- Removable panel over the drive wheel on each side of a driverless vehicle. It comes off whenever a wheel or drive is serviced.
- Datum: x from the vehicle's middle, y from its centreline, z from the floor.
- End covers: edges at x ±261, outer faces at y 375; the panel lies flush with them, with even seams.
- Deck: underside at z 310. The pads that carry it lie between z 302 and 310, begin at x ±245 and reach out to y 362.
- Base plate: z 46.5 to 49.5, edge at y 371, cut away for the wheel between x -115 and 115.
- Posts: outer faces at y 373.5, M6 threads at x ±246, z 68.5 and 283. The screws have 13.6 mm flanged heads.
- Wheel: tyre's outer face at y 358, screw heads to y 364 near the axle, at z 125.
- At least 40 mm of floor clearance.
- Indoors; knocked by trolleys and leaned on.
- 300 a year.

Flush covers on posts at y 373.5 leave 1.5 mm for the sheet. S355 resists dents better than a soft drawing steel at that thickness, and a flat panel with two bends asks nothing of its ductility.

The panel is 518 mm long, which leaves a 2 mm seam at each end cover. It runs from z 45 to 308.5, 1.5 mm under the deck.

A sheet this size would drum and bend when leaned on, so the top and bottom edges are turned in by 12 mm. That is nearly all there is room for: the flanges end at y 363, the bottom one 5 mm outside the tyre and the top one 1 mm outside the deck's pads.

Four 8 mm holes take the M6 screws. They let the panel move 1 mm either way along the vehicle and 1 mm down, so the fitter can even out the seams, and the 13.6 mm heads still cover them. It can't move up, as its bottom flange already touches the underside of the base plate. Laser cutting and two straight bends need no tool of their own; powder coating finishes it.

CAD program (FreeCAD, mm):

```python
"""Side panel, drawn for the left (+y) side. Its outer face is at y = 0 here, which is y 375 from the vehicle's centreline; x and z are the brief's."""

import FreeCAD as App
import Part
from FreeCAD import Vector

SIDES = (1, -1)  # the panel's two ends along x; its upper and lower screws
SKIRT_Z = 45
DECK_TOP, DECK_T = 320, 10
DECK_Z = DECK_TOP - DECK_T
SKIN_T, SKIN_R = 1.5, 2.5
SKIN_TOP = DECK_Z - 1.5
COVER_X = 261  # edge of the end covers
SEAM = 2
PANEL_FLANGE = 12
PANEL_SCREW_X = 246
BASE_Z, BASE_T = SKIRT_Z + SKIN_T, 3
BASE_TOP = BASE_Z + BASE_T
PAD_T = 8
PAD_Z = DECK_Z - PAD_T
POST_SCREW_END = 19
POST_L, POST_MID = PAD_Z - BASE_TOP, (PAD_Z + BASE_TOP) / 2
PANEL_SCREW_Z = [POST_MID + s * (POST_L / 2 - POST_SCREW_END) for s in SIDES]


def rounded_block(half_length, y0, y1, z0, z1, r):
    """Block centred on x = 0, its two long edges at y1 rounded to r."""
    block = Part.makeBox(2 * half_length, y1 - y0, z1 - z0, Vector(-half_length, y0, z0))
    edges = [e for e in block.Edges
             if abs(e.CenterOfMass.x) < 0.001 and abs(e.CenterOfMass.y - y1) < 0.001]
    return block.makeFillet(r, edges)


PANEL_SCREWS = [(s * PANEL_SCREW_X, z) for s in SIDES for z in PANEL_SCREW_Z]

half_length = COVER_X - SEAM
outside = rounded_block(half_length, -PANEL_FLANGE, 0, SKIRT_Z, SKIN_TOP, SKIN_R + SKIN_T)
# the inside runs 1 mm past the open back and ends
inside = rounded_block(half_length + 1, -PANEL_FLANGE - 1, -SKIN_T, SKIRT_Z + SKIN_T, SKIN_TOP - SKIN_T, SKIN_R)
panel = outside.cut(inside)

# wide, to set the seams
holes = [Part.makeCylinder(8 / 2, SKIN_T + 2, Vector(x, 1, z), Vector(0, -1, 0)) for x, z in PANEL_SCREWS]
panel = panel.cut(holes)

result = panel
Part.show(result)
```
